Seal wanted between a motor's power connector and the seat it is screwed to. Datum: the connector's axis.

The seat is a machined aluminium face, 42 mm square, with a 35 mm round opening. The connector's flange is 41.3 mm square and 3 mm thick, and its shell, 32 mm across, passes down through the opening. Four M3 screws on a 31.8 mm square pull the two together at 0.4 N m each. The screws are short, so the closed joint may be no thicker than 1 mm.

Water must stay out to IP67 with the plug fitted. The outside sees oil mist, and the seat can reach 100 °C. Fitters will open the joint now and then. We need 3,000 a year.

Both faces are flat, so a flat gasket does the job and needs no groove. Nitrile sheet stands oil; 100 °C is near its upper end, so ageing should be tested.

- It is 1 mm thick and meant to close to about 0.8. That evens out the faces and leaves the screws their thread.
- The hole is 35 mm, level with the seat's opening, so no rubber hangs into it and the 32 mm shell passes freely.
- The outside is 43 mm square, a little over both faces, so the whole joint is covered even if it lies slightly off centre.
- Screw holes of 3.2 mm leave 3.4 mm of rubber toward the opening. The seal is narrowest at the middle of each side, where the connector's flange covers 3.15 mm.

Nothing but the tightening torque limits the squeeze, so that torque has to be kept. A steel-rule die cuts outline and holes in one stroke.

The model, in OpenSCAD:

```openscad
// Power gasket.

$fn = 96;

GASKET_T = 1;
POWER_HOLE = 35;
POWER_PITCH = 31.8;
POWER_GASKET = 43;
CORNER_R = 2;
SCREW_R = 1.6;

module square_of(pitch) {
    for (x = [-1, 1], y = [-1, 1])
        translate([x * pitch / 2, y * pitch / 2])
            children();
}

module gasket(size, hole, pitch) {
    linear_extrude(height = GASKET_T)
        difference() {
            offset(r = CORNER_R)
                square(size - 2 * CORNER_R, center = true);
            circle(d = hole);
            square_of(pitch)
                circle(r = SCREW_R);
        }
}

gasket(POWER_GASKET, POWER_HOLE, POWER_PITCH);
```
